- Hand grip for the screw that clamps a tilting machine table. Each machine has one on either side: 3,000 a year.
- Datum: the plate that the screw's tip presses on; distances outward.
- Screw: M10 x 80 with a hexagon head, 16 across flats and 6.4 high, its underside at 80 when clamped.
- It runs in a threaded hole from 2 to 32, then through a 14 mm bore to the machine's outer face at 58.
- Needs 400 N of clamping force, about 0.8 N m; users may tighten to 5 N m.
- Slackened one turn for each change of tilt, with a dusty or gloved hand.
- Must never slip on the screw.

I mould the grip round the screw's head, so that nothing can work loose. Glass-filled PA6 is stiff enough: at 5 N m the head's flats press on it with roughly 12 MPa.

A 70 mm rim with eight shallow lobes gives 0.8 N m for about 23 N at the fingers. It starts 17 mm from the machine's face, which leaves room for them.

Solid plastic of that size would sink and cool slowly, so the knob is a shell 3 mm thick, open at the back, with eight thin ribs from hub to rim. The hub is 22 to 23 mm across and encloses the head's corners, with 4 mm of plastic over its top.

A neck 16 mm across covers the shank down to 4 mm from the machine's face. It is wider than the 14 mm bore and stays outside it. Walls are drafted, so the tool opens along the screw.

The part in FreeCAD (millimetres):

```python
"""Clamp knob. Moulded over a hexagon bolt, whose head sits on z = 0; hollow and ribbed from behind."""

import math

import FreeCAD as App
import Part
from FreeCAD import Vector

KNOB_D = 70
KNOB_BOLT = 80
KNOB_LOBES = 8
KNOB_WALL = 3
KNOB_FACE, KNOB_BACK, KNOB_NECK = 10.5, -5, 18  # from the underside of the bolt's head

Z_AXIS = Vector(0, 0, 1)


def outline(points):
    """A polygon on the XZ plane; a third number rounds that corner."""
    corners = [Vector(p[0], 0, p[1]) for p in points]
    bends = []  # where each corner begins, its middle and where it ends
    for i, point in enumerate(points):
        corner = corners[i]
        if len(point) < 3:
            bends.append((corner, None, corner))
            continue
        radius = point[2]
        before = (corners[i - 1] - corner).normalize()
        after = (corners[(i + 1) % len(corners)] - corner).normalize()
        half = before.getAngle(after) / 2
        bisector = (before + after).normalize()
        start = corner + before * (radius / math.tan(half))
        middle = corner + bisector * (radius / math.sin(half) - radius)
        end = corner + after * (radius / math.tan(half))
        bends.append((start, middle, end))
    edges = []
    for i, (start, middle, end) in enumerate(bends):
        edges.append(Part.LineSegment(bends[i - 1][2], start).toShape())
        if middle is not None:
            edges.append(Part.Arc(start, middle, end).toShape())
    return Part.Face(Part.Wire(edges))


def both_halves(points):
    """A symmetric outline from its right half, given from one end to the other."""
    return points + [(-u, *rest) for u, *rest in points[::-1] if u]


def polar(radius, angle, z=0):
    return Vector(radius * math.cos(math.radians(angle)), radius * math.sin(math.radians(angle)), z)


def turned(profile):
    """Revolves (diameter, z) points about the z axis."""
    return outline([(d / 2, *rest) for d, *rest in profile]).revolve(Vector(0, 0, 0), Z_AXIS, 360)


def hexagon(flats, height):
    points = [polar(flats / 2 / math.cos(math.pi / 6), 60 * k) for k in range(6)]
    return Part.Face(Part.makePolygon(points + points[:1])).extrude(Vector(0, 0, height))


def chamfered_hexagon(flats, height):
    """The first feature of a nut or a bolt's head."""
    edge = 0.06 * flats
    return hexagon(flats, height).common(
        turned([(0, 0), (0.97 * flats, 0), (1.17 * flats, edge), (1.17 * flats, height - edge), (0.97 * flats, height), (0, height)])
    )


def shank(d, length):
    return [(0, -length), (d - 1, -length), (d, 0.5 - length)]


def make_hex_bolt(d, length):
    flats, height = {5: (8, 3.5), 6: (10, 4), 10: (16, 6.4)}[d]
    head = chamfered_hexagon(flats, height)
    return head.fuse(turned([*shank(d, length), (d, 0), (0, 0)])).removeSplitter()


floor = KNOB_FACE - KNOB_WALL


def rim(size, z):
    """The lobed outline, scaled about the z axis."""
    outer, hollow, rounding = KNOB_D / 2, 20, 8
    distance = KNOB_D / 2 + 18
    pitch = 360 / KNOB_LOBES

    # Centre of the rounding between a lobe and the next hollow
    a, b = outer - rounding, hollow + rounding
    turn = pitch / 2 - math.degrees(math.acos((a**2 + distance**2 - b**2) / (2 * a * distance)))
    centre = polar(a, turn)
    towards = (polar(distance, pitch / 2) - centre).normalize()
    middle = centre + (polar(1, turn) + towards).normalize() * rounding
    end = centre + towards * rounding
    middle_r, middle_a = middle.Length, math.degrees(math.atan2(middle.y, middle.x))
    end_r, end_a = end.Length, math.degrees(math.atan2(end.y, end.x))

    # Ends and middles of the arcs, in turn
    points = []
    for k in range(KNOB_LOBES):
        for radius, angle in (
            (outer, -turn),
            (outer, 0),
            (outer, turn),
            (middle_r, middle_a),
            (end_r, end_a),
            (distance - hollow, pitch / 2),
            (end_r, pitch - end_a),
            (middle_r, pitch - middle_a),
        ):
            points.append(polar(radius * size, angle + k * pitch, z))
    points.append(points[0])
    return Part.Wire([Part.Arc(*points[i:i + 3]).toShape() for i in range(0, len(points) - 1, 2)])


def grip(wall, rounding):
    size = 1 - 2 * wall / KNOB_D
    top = KNOB_FACE - wall
    body = Part.makeLoft([rim(size, KNOB_BACK), rim(size - 0.01, top)], True, True)
    edges = [e for e in body.Edges if all(abs(v.Z - top) < 1e-4 for v in e.Vertexes)]
    return body.makeFillet(rounding, edges)


knob = grip(0, 3).cut(grip(KNOB_WALL, 1))
hub = turned([(0, -KNOB_NECK), (16, -KNOB_NECK), (16.6, -KNOB_WALL, 1), (22, -KNOB_WALL, 1.5), (23, floor, 1), (26, floor), (26, floor + 1), (0, floor + 1)])
knob = knob.fuse(hub).removeSplitter()

reach = KNOB_D / 2 - 4
profile = outline(both_halves([(0.7, KNOB_BACK + 4), (0.9, floor, 0.8), (2, floor), (2, floor + 1)]))
rib = profile.translated(Vector(0, -reach, 0)).extrude(Vector(0, 2 * reach, 0))
for k in range(KNOB_LOBES // 2):
    knob = knob.fuse(rib.rotated(Vector(0, 0, 0), Z_AXIS, 360 * (k + 0.5) / KNOB_LOBES)).removeSplitter()

knob = knob.cut(make_hex_bolt(10, KNOB_BOLT)).removeSplitter()

result = knob
Part.show(result)
```
